Under the plate frame inside a robot's rubber track, this part guides the belt by its two rows of steel-cored horns. Take the frame's foot as height 0 and the middle between the axles as length 0. The foot is 20 mm wide and runs from -352 to 326, with M6 threads at -294, -108, 78 and 264. Three steel keels, 8 thick and 152 long, stand 15 down from it, centred at -201, -15 and 171. The belt's inner face runs 23 below, and the horns' inner faces are 28 apart there. In a turn on the spot a horn presses sideways with 740 N on about 105 mm². Grit, water, -20 to 60 °C; 60 a year.

Horns rub along this part in wet grit, so it is polyethylene: it slides without grease and doesn't rust. The 7 MPa under a horn is well below what HDPE bears, as long as steel stands behind it.

So three grooves, 8.6 wide and 15.5 deep, fit over the keels, and 7.7 mm walls pass the thrust on. The screws only hold the strip up.

At 24 wide it has 2 mm of play to each horn row, and at 22 high it stays 1 mm off the belt. The ends taper over 35 mm.

Over 40 K the outer screw places move about 1.7 mm from the middle. The slots give an M6 screw 1.8 each way, and the grooves are 12 longer than the keels. Screw heads lie over 6 mm deep, clear of wear. It is milled from sawn strip.

The model, in build123d:

```python
"""Lower slide. The horns press its walls against the frame's keels, with 740 N and 7 MPa in a pivot; the screws only keep it from dropping."""

from build123d import *

CUT = Mode.SUBTRACT
CLEAR = {3: 3.4, 4: 4.5, 5: 5.5, 6: 6.6, 8: 9, 10: 11, 12: 13.5, 16: 18}  # ISO 273, medium, but for M16, which has 17.5 there
SLIDE_W, SLIDE_Y, SLIDE_H, SLIDE_SCREW_Y = 24, (-350, 326), 22, [-294 + 186 * k for k in range(4)]
SLIDE_SLOT, SLIDE_RECESS, SLIDE_FLOOR = (9.6, CLEAR[6]), 15, 8  # slotted, as the plastic grows with heat
KEEL_GROOVE = (8.6, 164, 15.5)
KEEL_Y = [(a + b) / 2 for a, b in zip(SLIDE_SCREW_Y, SLIDE_SCREW_Y[1:])]


def across(axis, at):
    """The sketch plane square to an axis: its coordinates are (y, z), (x, z) or (x, y)."""
    return {"x": Plane.YZ.offset(at), "y": Plane.XZ.offset(-at), "z": Plane.XY.offset(at)}[axis]


def outline(corners, plane):
    """A sketch through corners (a, b), or (a, b, radius) where they are rounded."""
    with BuildSketch(plane) as sketch:
        with BuildLine():
            Polyline(*[p[:2] for p in corners], close=True)
        make_face()
        for a, b, radius in (p for p in corners if len(p) == 3 and p[2]):
            fillet(sketch.vertices().sort_by_distance((a, b, 0))[0], radius)
    return sketch.sketch


def prism(axis, start, end, corners, mode=Mode.ADD):
    """An outline extruded along an axis."""
    extrude(outline(corners, across(axis, start)), amount=end - start, dir=[float(axis == k) for k in "xyz"], mode=mode)


def rods(axis, start, end, d, spots=((0, 0),), mode=Mode.ADD):
    """Cylinders along an axis."""
    with BuildSketch(across(axis, start)) as sketch:
        with Locations(*spots):
            Circle(d / 2)
    extrude(sketch.sketch, amount=end - start, dir=[float(axis == k) for k in "xyz"], mode=mode)


def holes(axis, start, end, d, spots=((0, 0),)):
    rods(axis, start, end, d, spots, CUT)


def slots(axis, start, end, length, width, spots, turn=0, mode=CUT):
    with BuildSketch(across(axis, start)) as sketch:
        with Locations(*spots):
            SlotOverall(length, width, rotation=turn)
    extrude(sketch.sketch, amount=end - start, dir=[float(axis == k) for k in "xyz"], mode=mode)


def lower_slide_section():
    a, b = SLIDE_Y
    return [(a, 0), (a, -8), (a + 35, -SLIDE_H), (b - 35, -SLIDE_H), (b, -8), (b, 0)]


screws = [(0, y) for y in SLIDE_SCREW_Y]
with BuildPart() as slide:
    prism("x", -SLIDE_W / 2, SLIDE_W / 2, lower_slide_section())
    slots("z", -KEEL_GROOVE[2], 0, KEEL_GROOVE[1], KEEL_GROOVE[0], [(0, y) for y in KEEL_Y], 90)
    slots("z", -SLIDE_H, 0, *SLIDE_SLOT, screws, 90)
    holes("z", -SLIDE_H, -SLIDE_FLOOR, SLIDE_RECESS, screws)

result = slide.part
```
